Between a robot's upper arm and its elbow sits a twist drive. This part holds the drive in the end of the arm. Heights run up from the face of the elbow fork, which turns below.

- Upper arm: end face at 8 mm, about 86 mm across, with a 76.6 mm bore and twelve M2.5 threads on radius 40.5.
- Drive: pilot 56 mm across, from 10.5 to 18 mm. Its 76 mm body starts at 18 mm, with six M4 threads on radius 33.
- A crossed roller bearing, 40 × 51 × 5 mm, lies in front of the drive. The pilot must clamp its outer ring.
- A hub 45 mm across turns through the middle.
- Loads: 80 N m of twist and about 55 N m of tilt.
- All screws are driven from below, before the fork is fitted.
- 200 a year.

Everything here shares one axis: arm bore, drive pilot and bearing. A turned ring holds them true, so I turn it from 6061-T6 tube and drill it afterwards.

The flange is 87 mm across and starts at 1 mm, clear of the turning fork. Its spigot rises to 18 mm inside the arm, with 0.05 mm of play.

The bearing seat is 4.97 mm deep below the pilot's nose. The 5 mm outer ring is therefore 0.03 mm too long, and the drive's screws clamp it firmly. With the drive's own bearing above, two bearings share the tilt. A 48 mm opening lets the hub turn freely.

The M4 heads sink deep into the ring, onto 3 mm of metal directly under the drive. The twelve M2.5 heads are sunk as well, on 3.5 mm, so no head reaches the fork.

The model, in OpenSCAD:

```openscad
// Arm ring.

$fn = 192;

eps = 0.01;

SLIP = 0.05;
CLAMP = 0.03;  // what clamps a bearing ring is that much too long
LEAD_IN = 0.4;
NOSE_BACK = 0.5;

// Screws: clearance hole, counterbore
M2_5 = [2.7, 4.9];
M4 = [4.5, 7.6];

// Output bearing
roller_d = 51;
roller_width = 5;

// Drive
drive_d = 76;
nose = 56;  // the pilot that a link holds
flange = 3;  // thickness of the output flange
shoulder = flange + roller_width;
mount_radius = 33;
mount_count = 6;
mount_grip = 3;
hub = 10;

ARM_RING = 87;
ring_screw_radius = 40.5;
ring_screw_count = 12;
ring_screw_grip = 3.5;
chamfer = 0.3;

d = ARM_RING;
spigot = (drive_d + 0.6 - SLIP) / 2;
end = hub + shoulder;

module ring_of(radius, count, start = 0)
    for (k = [0 : count - 1])
        rotate([0, 0, start + 360 * k / count])
            translate([radius, 0, 0])
                children();

// Clearance hole down from a face at z = top, counterbored from below.
module clearance(thread, top, grip) {
    translate([0, 0, top - grip - eps])
        cylinder(d = thread[0], h = grip + 2 * eps);
    cylinder(d = thread[1], h = top - grip);
}

// H7 pilot bore and counterbored holes for a drive's housing, and the seat of the second bearing.
module drive_seat() {
    cylinder(d = roller_d - 3, h = hub + 1);
    translate([0, 0, hub + NOSE_BACK - roller_width + CLAMP])
        cylinder(d = roller_d, h = roller_width);
    translate([0, 0, hub])
        cylinder(d = nose, h = shoulder + eps);
    ring_of(mount_radius, mount_count)
        clearance(M4, end, mount_grip);
}

difference() {
    rotate_extrude()
        polygon([
            [0, 1],
            [d / 2 - chamfer, 1],
            [d / 2, 1 + chamfer],
            [d / 2, shoulder - chamfer],
            [d / 2 - chamfer, shoulder],
            [spigot, shoulder],
            [spigot, end - LEAD_IN],
            [spigot - LEAD_IN, end],
            [0, end]
        ]);
    drive_seat();
    ring_of(ring_screw_radius, ring_screw_count, 15)
        clearance(M2_5, shoulder, ring_screw_grip);
}
```
